On a small bayonet plug, a spring pushes the coupling nut backward along the plug's body, and this washer is the rear stop that keeps the nut on. The body is 3.5 mm in diameter there, with a groove 0.65 mm wide and 2.9 mm across its floor; the nut's flange has a 3.7 mm bore and, behind it, a recess 8.0 mm in diameter and 0.8 mm deep that surrounds the washer at rest. It goes in from the side while the nut is held forward, and must stay there by itself whenever the nut is forward in use; the spring rests on it with 1.7 N, and can throw the nut back from a push of 14.6 N. Some 400,000 are fitted a year.

An open washer that snaps in sideways needs no access from the end, and it has to spring back after opening. I blank it from hard 301 stainless strip, 0.5 mm thick, which leaves 0.15 mm of play in the groove.

The throat is 2.7 mm and the groove's floor 2.9 mm, so it opens only 0.2 mm to pass and then closes. That snap holds it while the nut is forward. Its mouth flares outward to find the groove.

Three prongs reach in to the groove from a band 0.6 mm wide round the rim. The reliefs between them leave the band free to flex, so the opening is spread along it and not concentrated at the prongs. Corners are rounded to 0.25 mm for the punch.

At 7.5 mm outside it drops into the 8.0 mm recess. With the nut at rest it can shift less than 0.5 mm sideways, so it can't leave the groove.

The part in CadQuery (millimetres):

```python
"""Snap washer. Three prongs on an open band; the throat springs over the groove's floor, and the nut's recess then shuts it in."""

import math

import cadquery as cq

RECESS_D = 8.0
GROOVE_D = 2.9
WASHER_D, WASHER_T, WASHER_BAND, THROAT = RECESS_D - 0.5, 0.5, 0.6, 2.7

relief = WASHER_D / 2 - WASHER_BAND - GROOVE_D / 2 + 0.4
mouth = [(0, THROAT / 2), (1, THROAT / 2), (WASHER_D / 2, THROAT / 2 + 0.7)]


def polar(radius, angle):
    return radius * math.cos(math.radians(angle)), radius * math.sin(math.radians(angle))


# Arc slots that part the prongs
outer = WASHER_D / 2 - WASHER_BAND
inner = outer - relief
slots = (
    cq.Workplane("XY")
    .moveTo(*polar(inner, 118))
    .threePointArc(polar(inner, 128), polar(inner, 138))
    .tangentArcPoint(polar(outer, 138), relative=False)
    .threePointArc(polar(outer, 128), polar(outer, 118))
    .tangentArcPoint(polar(inner, 118), relative=False)
    .close()
    .extrude(WASHER_T)
    .mirror("XZ", union=True)
)

# The throat runs to a point well clear of the rim
throat = (
    cq.Workplane("XY")
    .polyline([(x, -y) for x, y in mouth] + [(WASHER_D, 0)] + mouth[::-1])
    .close()
    .extrude(WASHER_T)
)

# Round every corner of the outline; the slots' own arcs already meet smoothly at the band
result = (
    cq.Workplane("XY")
    .circle(WASHER_D / 2)
    .circle(GROOVE_D / 2)
    .extrude(WASHER_T)
    .cut(slots)
    .cut(throat)
    .edges("|Z")
    .filter(lambda e: abs(math.hypot(e.Center().x, e.Center().y) - outer) > 0.01)
    .fillet(WASHER_T / 2)
)
```
